- The rear half of a toy-sized robot's head. It closes the head round the neck servo and carries the head's fixing.
- Heights count from the neck servo's disc, depths from its axis to the rear.
- Front half: meets at depth 2, about 41 mm wide at the crown and 34 at the jaw, height 2.5 to 52. It has a lip 0.95 mm thick and 1.5 long, set 1.05 mm in from the outside. The two are joined for good.
- Inside: a servo 20 mm wide whose tail reaches depth 30. Behind it a metal tab has its rear face at depth 33, with M2 threads 5 mm to either side at height 35.
- Eye board screws, 6 mm to either side at height 29.5, must stay reachable with the head off the servo.
- Two leads leave downward.
- 400 a year; falls indoors.

Being cemented to its other half, this shell must let every later job be done from outside. Two 2.4 mm holes in the rear wall take the screws into the metal tab. Two 4 mm holes below them let a screwdriver through to the eye board once the head is off.

It is moulded in white ABS with a 2 mm wall and 1° of draft, parted at the seam. All four holes point along the draw, so a two-plate mould makes it.

The shell is 33 mm deep. That puts the inside of its rear wall at depth 33, flat against the tab, so the screws don't bend the wall.

Half the wall is cut away inside the seam, 1.6 mm deep, for the 1.5 mm lip; the 0.1 mm left lets the outer edges close. The underside is open, 29 mm wide at the seam, for servo and leads. The opening's sides lean 3° so that the mould halves can shut there.

CAD program (CadQuery, mm):

```python
"""Skull shell, drawn with y up from the neck servo's disc and z to the rear from its axis.
With the head off, a driver reaches the eye board through the two larger holes."""

import cadquery as cq

FRAME = 2
M2_CLEAR = 2.4
SERVO_TAIL = 30
WALL, DRAFT = 2, 1
HEAD_CROWN, HEAD_EDGE, HEAD_JAW, HEAD_CHIN = 52, (20.7, 49.3), (16.8, 8), 2.5
HEAD_SEAM_Y = 2
HEAD_CORNER_R = 4
HEAD_JAW_R = 6
HEAD_EDGE_R = 3
HEAD_BACK_Y = SERVO_TAIL + 1 + FRAME + WALL
NECK_WINDOW, HEAD_LIP = (29, -13.5), 1.5
SHUT_OFF = 3  # the lean of an opening's sides, along which core and cavity shut on each other
DRIVER_D = 4
EYE_H = 29.5
EYE_SCREW_X = 6
NECK_SCREW = (5, 35)


def pair(x, y):
    return [(x, y), (-x, y)]


def post(d, z0, z1, places=((0, 0),)):
    """Upright cylinders on the open part."""
    return cq.Workplane("XY", origin=(0, 0, z0)).pushPoints(places).circle(d / 2).extrude(z1 - z0)


def head_outline(wall):
    """The head at its seam: an arched crown, tapering cheeks and a pointed chin."""
    left = lambda p: (-p[0], p[1])
    seam = cq.Workplane("XY", origin=(0, 0, HEAD_SEAM_Y))
    outline = (
        seam.moveTo(*left(HEAD_EDGE))
        .lineTo(*left(HEAD_JAW))
        .lineTo(0, HEAD_CHIN)
        .lineTo(*HEAD_JAW)
        .lineTo(*HEAD_EDGE)
        .threePointArc((0, HEAD_CROWN), left(HEAD_EDGE))
        .close()
        .val()
    )
    face = cq.Face.makeFromWires(outline)
    face = face.fillet2D(HEAD_CORNER_R, [v for v in face.Vertices() if v.Y > HEAD_EDGE[1] - 0.1])
    face = face.fillet2D(HEAD_JAW_R, [v for v in face.Vertices() if v.Y < HEAD_JAW[1] + 1])
    wire = face.outerWire()
    if wall:
        wire = wire.offset2D(-wall)[0]
    return cq.Workplane("XY", origin=(0, 0, HEAD_SEAM_Y)).add(wire).toPending()


def skull_body(wall):
    return (
        head_outline(wall)
        .extrude(HEAD_BACK_Y - HEAD_SEAM_Y - wall, taper=DRAFT)
        .faces(">Z")
        .edges()
        .fillet(HEAD_EDGE_R - wall)
    )


def neck_window(seam, end):
    """The opening under the head, from the seam to z = end."""
    return (
        cq.Workplane("XY", origin=(0, 0, seam - HEAD_LIP - 0.5))
        .rect(NECK_WINDOW[0], 2 * (HEAD_JAW[1] + 5))
        .extrude(end - seam + HEAD_LIP + 0.5, taper=SHUT_OFF)
    )


result = (
    skull_body(0)
    .cut(skull_body(WALL))
    .cut(head_outline(WALL / 2).extrude(HEAD_LIP + 0.1))
    .cut(neck_window(HEAD_SEAM_Y, HEAD_BACK_Y - WALL))
    .cut(post(M2_CLEAR, HEAD_BACK_Y - WALL, HEAD_BACK_Y, pair(*NECK_SCREW)))
    .cut(post(DRIVER_D, HEAD_BACK_Y - WALL, HEAD_BACK_Y, pair(EYE_SCREW_X, EYE_H)))
)
```
